A partition between the 1,047 mm spaced side walls of a drinks kiosk, joined to both, carries machines in front and 20 kg of water and electrical units in the damp bay behind; 200 a year. In mm as x/z from centreline and floor, its front takes a deck at ±230/680 (M5, plain holes), a second at ±230/1075 (M5, threaded), a shelf at −150 and 60/1384 (M4, threaded), and canisters up to z 1705; its back takes six gearmotors (22 pilot, M3 threads 14 above and below) at x −406, −185, −115, −45, 25 and 95, z 1425. M4 screws hold units at x/z/pitch 72/1310/200, 90/1115/136, 70/860/90, 215/930/60, 250/735/100, 380/1030/90, 290/1150/64, 320/1560/184, 385/1345/90, 200/1440/112 and 0/1030/240, a tray at −419 and −61/730 and 1330, and a trough at −220 and 100/787; the trough and the unit at 0/1030 sit in front, the tray and the other units behind; 16 mm pipes pass at 178, 200 and 222/1440, and 40 mm grommets at 160/790, −10/1215, 200/1230, −465/1150, 45/1215, 175/1030 and 215/1310.

One sheet of 2 mm DC01 steel does the whole job. Laser cutting puts the openings in place, and the holes for the clinch nuts are drilled to size; 46 fixings must line up with other units.

Both sides are bent back by 30 mm. These flanges give a face to weld to the side walls and stiffen the sheet's edges. The wall runs from 640 to 1,720 mm, from below the lower deck's screws to just above the canisters.

An M4 thread in 2 mm sheet would have fewer than three turns, so clinch nuts are pressed in for the units, tray, trough and lower deck. The unit at 70/860 gets 6 mm screws through its 2 mm ears: a moving cable chain passes 4 mm in front of the sheet there, and 8 mm screws would touch it. The 6 mm ones end level with their nuts, 2 mm short of the chain. The upper deck and the shelf bring threads of their own and get plain 5.5 and 4.5 mm holes. Each gearmotor centres in a 22.2 mm hole. The pipes have 18 mm holes, 2 mm over their size. Powder coating, done with the welded cabinet, protects the sheet in the damp bay. The nuts' threads and the gearmotors' pilot and screw holes are plugged for it: a coat of 0.08 mm all round would leave only 0.04 mm of the 0.2 mm play in those holes.

The part in CadQuery (millimetres):

```python
"""Bulkhead."""

import cadquery as cq

BOTH = (-1, 1)
CLEAR = {3: 3.4, 4: 4.5, 5: 5.5, 6: 6.6, 8: 9}  # ISO 273 clearance holes
CLINCH = {3: 4.2, 4: 5.4, 5: 6.4, 6: 8.7}  # holes for clinch nuts
SKIN = 1.5
SHEET = 2
WIDTH = 1050
INSIDE = WIDTH / 2 - SKIN
DECK, BRIDGE, SHELF = 665, 1060, 1400  # top faces
BULKHEAD_ZS = (640, 1720)
LIP_SCREW_XS, LIP_SCREW_UP = (-230, 230), 15  # deck and bridge to bulkhead
EXHAUST_AT = (180, 1440)
TROUGH_SCREWS = [(x, 787) for x in (-220, 100)]
MOTOR_PILOT = 22
MOTOR_HOLES = 28
BREWER_X = -305
DOSE_X = BREWER_X - 101
CANISTER_XS = [-185 + 70 * k for k in range(5)]
AUGER_Z = SHELF + 25
AUGER_XS = [DOSE_X, *CANISTER_XS]
VENT_D = 16
SHELF_SCREW_XS = (-150, 60)
SHELF_LIP_Z = SHELF - 16
WATER_UNITS = {"Valve block": (72, 1310, 100), "Boiler": (90, 1115, 68), "Pump": (70, 860, 45), "Flowmeter": (215, 930, 30), "Feed pump": (250, 735, 50),
               "Filter": (380, 1030, 45), "Water lamp": (290, 1150, 32), "Buffer tank": (320, 1560, 92),
               "Float tank": (385, 1345, 45), "Extractor": (200, EXHAUST_AT[1], 56)}  # x and z of each unit's middle, and half the pitch of its two screws
EXTRACTOR_XS = (-22, 0, 22)  # its inlets
E_TRAY_AT = (-240, 1030)
E_TRAY = (330, 680)
E_TRAY_SCREWS = [(s * (E_TRAY[0] / 2 + 14), k * 300) for s in BOTH for k in BOTH]
AIR_LAMP_Z, AIR_LAMP_EAR = 1030, 120
GROMMETS, GROMMET_D = [(160, 790), (-10, 1215), (200, 1230), (-465, 1150), (45, 1215), (175, 1030), (215, 1310)], 40


def pair(half, at=(0, 0)):
    return [(at[0] + s * half, at[1]) for s in BOTH]


def moved(points, by):
    return [(x + by[0], y + by[1]) for x, y in points]


def block(width, y, r):
    """A block as high as the bulkhead, from y aft, its two front corners rounded."""
    return (
        cq.Workplane("XY", origin=(0, y, BULKHEAD_ZS[0]))
        .box(width, 30, BULKHEAD_ZS[1] - BULKHEAD_ZS[0], centered=(True, False, False))
        .edges("|Z and <Y")
        .fillet(r)
    )


def holes(points, d):
    return cq.Workplane("XZ").pushPoints(points).circle(d / 2).extrude(-SHEET)


result = (
    block(2 * INSIDE, 0, 2 * SHEET)
    .cut(block(2 * (INSIDE - SHEET), SHEET, SHEET))
    .cut(holes([(x, DECK + LIP_SCREW_UP) for x in LIP_SCREW_XS], CLINCH[5]))
    .cut(holes([(x, BRIDGE + LIP_SCREW_UP) for x in LIP_SCREW_XS], CLEAR[5]))
    .cut(holes([(x, SHELF_LIP_Z) for x in SHELF_SCREW_XS], CLEAR[4]))
    .cut(holes([(x, AUGER_Z) for x in AUGER_XS], MOTOR_PILOT + 0.2))  # plugged for the coating, as are the motors' screw holes and the nuts
    .cut(holes([(x, AUGER_Z + s * MOTOR_HOLES / 2) for x in AUGER_XS for s in BOTH], 3.2))
    .cut(holes([p for x, z, half in WATER_UNITS.values() for p in pair(half, (x, z))] + moved(E_TRAY_SCREWS, E_TRAY_AT) + pair(AIR_LAMP_EAR, (0, AIR_LAMP_Z)) + TROUGH_SCREWS, CLINCH[4]))  # the pump's screws are 6 long, to clear the cable chain in front
    .cut(holes([(WATER_UNITS["Extractor"][0] + x, EXHAUST_AT[1]) for x in EXTRACTOR_XS], VENT_D + 2))
    .cut(holes(GROMMETS, GROMMET_D))
)
```
